This is the lower half of a toy robot's gearbox. It stands on a swivelling turret that carries the drive wheels. Datum: turret axis (x right, y back) and floor.
- Turret: flat roof at 18.4 mm, 30 mm across; 7 mm journal up to 22.3 mm. It turns endlessly, carries 1.4 N, briefly 64 N, and may tilt.
- Drive shaft, 3.8 mm, on the same axis; its gear, 24.8 mm across, has its thrust face at 24 mm.
- Gear pins, 2 mm, feet at 20.6 mm: at (4.0, 14.5) with a gear from 24 mm up, and at (-10.5, 10.7) from 27.8 mm.
- Motor: 20 mm can, 15 mm over its flats, 25 mm long, 6 mm front boss, 10 mm rear boss. Axis along y at x -10.5, height 37.7; front face at y 25.
- A lid closes it at 37.7 mm, with 2.3 mm screws at (-12.5, -12) and (4.2, 34.5).
- Base bosses, 5 mm, tops at 22 mm: (-20.6, -2.8), (20.6, 2.8), (4.6, 43); 2.3 mm screws.
- Greased. 100,000 a year.

The case is one PA6 moulding with 1.2 mm walls. Nylon stands grease and makes a good bearing. It parts at the motor's axis, so the motor drops into an open cradle.

Under the floor a collar about 10 mm across rests on the turret's roof. It rubs at a mean radius of only 4.5 mm, which keeps the swivel free, and 64 N puts 64/34 = 1.9 MPa on it. A ring of 24.8 to 27.2 mm diameter stays 0.25 mm clear and meets the roof only when the turret tilts or is pushed hard.

The journal runs in a 7.25 mm bore. Above it a 1.2 mm web gives the drive shaft its own 4 mm bearing right under its gear, so the turret's play doesn't reach the teeth.

The pins are pressed into 1.97 mm holes in bosses that go on below the floor for length. Shallow sockets under the three screw lugs centre the case on the base's bosses.

CAD program (build123d, mm):

```python
"""Gearbox case. The origin is on the floor, 16 mm behind the turret's axis."""

import math
from build123d import *

THIN_WALL = 1.2             # gearbox, turret and wheels
DRAFT = 1
RIB_DRAFT = 0.6
SCREW_D = 2.3
PILOT = 1.8
CLEAR = 2.5
BOSS = 5
WELL = 5
SEAT = 2                    # plastic under a screw's head
PRESS_SEAT = 1.97
FACE = Plane.XZ                                                 # seen from the front
PLAN = Plane.XY
SPUR_MODULE = 0.6
PINION_TEETH = 10
WHEEL_TEETH = 40
TURRET_Y, CROWN_Y = -16, -5.3
WIRE_D = 3.8
TURRET_TOP = 18.4
JOURNAL_D = 7
GUARD_RING = (24.8, 27.2)   # bore and outside; the turret's roof meets it only when tilted or pressed hard
GUARD_GAP = 0.25
CASE_BOTTOM = 22
GEAR_Z = (24, 27.8, 33)     # undersides of output gear and idler, of the crown's pinion, of its disc
END_FLOAT = 0.2
PIN_Z = 20.6
MOTOR_X, MOTOR_Y, MOTOR_Z = -10.5, 9, 37.7      # motor of size 130
MOTOR_FLATS = 15
MOTOR_LENGTH = 25
CASE = [(-6.5, -30.5), (6, -30.5), (14.4, -22), (18.5, -7), (18.5, 4.5), (10, 13), (0.9, 13), (0.9, 35.4), (-21.9, 35.4), (-21.9, 4.4), (-24, 0), (-24, -10.6)]
LID_SCREWS = [(-12.5, -28), (4.2, 18.5)]
CASE_SCREWS = [(-20.6, -18.8), (20.6, -13.2), (4.6, 27)]        # the line through the first two meets the turret's axis
CENTRES = SPUR_MODULE * (PINION_TEETH + WHEEL_TEETH) / 2
TURRET_AT = (0, TURRET_Y)
CROWN_AT = (MOTOR_X, CROWN_Y)
IDLER_BEARING = math.atan2(CROWN_Y - TURRET_Y, MOTOR_X) - math.acos(math.dist(CROWN_AT, TURRET_AT) / (2 * CENTRES))
IDLER_AT = (CENTRES * math.cos(IDLER_BEARING), TURRET_Y + CENTRES * math.sin(IDLER_BEARING))


def tan(degrees):
    return math.tan(math.radians(degrees))


def contour(plane, outline, level, inset=0, radius=0):
    """An outline at a level above plane, drawn in by inset, its corners rounded."""
    area = sum(a[0] * b[1] - a[1] * b[0] for a, b in zip(outline, outline[1:] + outline[:1]))
    points, corners = outline[::1 if area > 0 else -1], []
    for a, b, c in zip(points[-1:] + points[:-1], points, points[1:] + points[:1]):
        u, v = (Vector(b) - Vector(a)).normalized(), (Vector(c) - Vector(b)).normalized()
        corners.append(Vector(b) + Vector(-u.Y - v.Y, u.X + v.X) * (inset / (1 + u.dot(v))))
    wire = Wire.make_polygon(corners)
    if radius:
        face = Face(wire)
        wire = face.fillet_2d(radius, face.vertices()).outer_wire()
    return plane.offset(level).from_local_coords(wire)


def prism(plane, outline, start, end, taper=0, inset=0, radius=0):
    """A contour from start to end along the normal; it narrows by taper."""
    first = contour(plane, outline, start, inset, radius)
    if not taper:
        return Solid.extrude(Face(first), plane.z_dir * (end - start))
    return Solid.make_loft([first, contour(plane, outline, end, inset + abs(end - start) * tan(taper), radius)], True)


def oblong(u, v, width, height):
    return [(u - width / 2, v - height / 2), (u + width / 2, v - height / 2), (u + width / 2, v + height / 2), (u - width / 2, v + height / 2)]


def peg(plane, at, diameter, start, end, taper=DRAFT):
    """A round boss or hole on plane: diameter at start, narrowing by taper toward end."""
    base = Plane(plane.from_local_coords((*at, start)), x_dir=plane.x_dir, z_dir=plane.z_dir * (1 if end > start else -1))
    length = abs(end - start)
    if not taper:
        return Solid.make_cylinder(diameter / 2, length, base)
    return Solid.make_cone(diameter / 2, diameter / 2 - length * tan(taper), length, base)


def rod(plane, at, diameter, start, end):
    return peg(plane, at, diameter, start, end, 0)


def screw_well(plane, at, floor, end):
    """The clearance hole and the well in which a screw's head sinks, from its floor outward."""
    return [rod(plane, at, CLEAR, floor - SEAT - 1, floor + 0.5), peg(plane, at, WELL, floor, end, -RIB_DRAFT)]


def pilot(plane, at, start, end):
    """The hole in which a screw forms its thread, with a lead-in."""
    way = 1 if end > start else -1
    return peg(plane, at, PILOT + 0.05, start - way * 0.2, end, 0.5) + peg(plane, at, SCREW_D + 0.5, start - way * 0.2, start + way * 0.5, 38)


def case_form(end, inset):
    way = 1 if end > MOTOR_Z else -1
    return prism(PLAN, CASE, MOTOR_Z - way * inset, end - way * inset, DRAFT, inset, 1.7 - inset)


def motor_cradle(end):
    """The wall that takes the motor's boss and stops short of the idler, and ribs on the motor's flat."""
    way = 1 if end > MOTOR_Z else -1
    front = prism(PLAN, oblong(MOTOR_X - 5, MOTOR_Y - 0.8, 20.6, 1.1), MOTOR_Z, end, -0.5)
    return [front, *(prism(PLAN, oblong(MOTOR_X, MOTOR_Y + along, 23, 1.1), MOTOR_Z + way * (MOTOR_FLATS / 2 + 0.02), end, -0.5) for along in (8, 19))]


def motor_seats():
    at = (MOTOR_X, MOTOR_Z)
    return [rod(FACE, at, 6.1, -MOTOR_Y - 1, 2 - MOTOR_Y), rod(FACE, at, 10.1, -MOTOR_Y - MOTOR_LENGTH - 3, 1 - MOTOR_Y - MOTOR_LENGTH)]


def facing(at, target):
    """The plan about a point, with x toward another."""
    return Plane((*at, 0), x_dir=Vector(target) - Vector(at), z_dir=(0, 0, 1))


def lug(at, start, end, width=BOSS):
    """An ear on the gearbox's wall."""
    wall = Wire.make_polygon(CASE).closest_points(at)[0]
    return peg(PLAN, at, width, start, end) + prism(facing(at, wall), oblong(2.4, 0, 4.8, width - 1), start, end, DRAFT)


def pin_hole(at, diameter, mouth, end):
    way = 1 if end > mouth else -1
    return rod(PLAN, at, diameter, mouth - way * 0.1, end) + peg(PLAN, at, diameter + 0.8, mouth - way * 0.1, mouth + way * 0.4, 45)


floor, web = CASE_BOTTOM + THIN_WALL, GEAR_Z[0] - END_FLOAT
seats = ((IDLER_AT, GEAR_Z[0] - 0.05), (CROWN_AT, GEAR_Z[1] - 0.05))
with BuildPart() as room:
    add(case_form(CASE_BOTTOM, THIN_WALL))
    add(motor_cradle(CASE_BOTTOM), mode=Mode.SUBTRACT)
    add([peg(PLAN, TURRET_AT, JOURNAL_D + 3, web, floor - 1, -DRAFT), *(peg(PLAN, at, 4, top, floor - 1, -DRAFT) for at, top in seats)], mode=Mode.SUBTRACT)
with BuildPart() as case:
    add(case_form(CASE_BOTTOM, 0))
    add([lug(at, MOTOR_Z, MOTOR_Z - 8) for at in LID_SCREWS] + [lug(at, MOTOR_Z, CASE_BOTTOM - 1, BOSS + 2.8) for at in CASE_SCREWS])
    # Under the floor: the collar that stands on the turret, the seats of the gear pins and the guard ring
    add([peg(PLAN, TURRET_AT, JOURNAL_D + 3.4, CASE_BOTTOM + 0.1, TURRET_TOP), *(peg(PLAN, at, 4.4, CASE_BOTTOM + 0.1, PIN_Z - 1) for at, top in seats)])
    add(peg(PLAN, TURRET_AT, GUARD_RING[1], TURRET_TOP + GUARD_GAP, CASE_BOTTOM + 0.1, -DRAFT) - peg(PLAN, TURRET_AT, GUARD_RING[0], TURRET_TOP, CASE_BOTTOM + 0.1))
    add(room.part, mode=Mode.SUBTRACT)
    add([peg(PLAN, TURRET_AT, JOURNAL_D + 0.25, TURRET_TOP - 0.1, web - THIN_WALL, 0.5), peg(PLAN, TURRET_AT, JOURNAL_D + 0.9, TURRET_TOP - 0.01, TURRET_TOP + 0.4, 45)], mode=Mode.SUBTRACT)
    # The drive shaft has its own bearing right under the output gear
    add([pin_hole(TURRET_AT, WIRE_D + 0.2, web - THIN_WALL, web + 0.1), *motor_seats()], mode=Mode.SUBTRACT)
    add([pin_hole(at, PRESS_SEAT, top, PIN_Z) for at, top in seats] + [pilot(PLAN, at, MOTOR_Z, MOTOR_Z - 9) for at in LID_SCREWS], mode=Mode.SUBTRACT)
    add([cut for at in CASE_SCREWS for cut in (*screw_well(PLAN, at, CASE_BOTTOM + SEAT, MOTOR_Z + 1), peg(PLAN, at, BOSS + 0.15, CASE_BOTTOM, 20, -5))], mode=Mode.SUBTRACT)

result = case.part
```
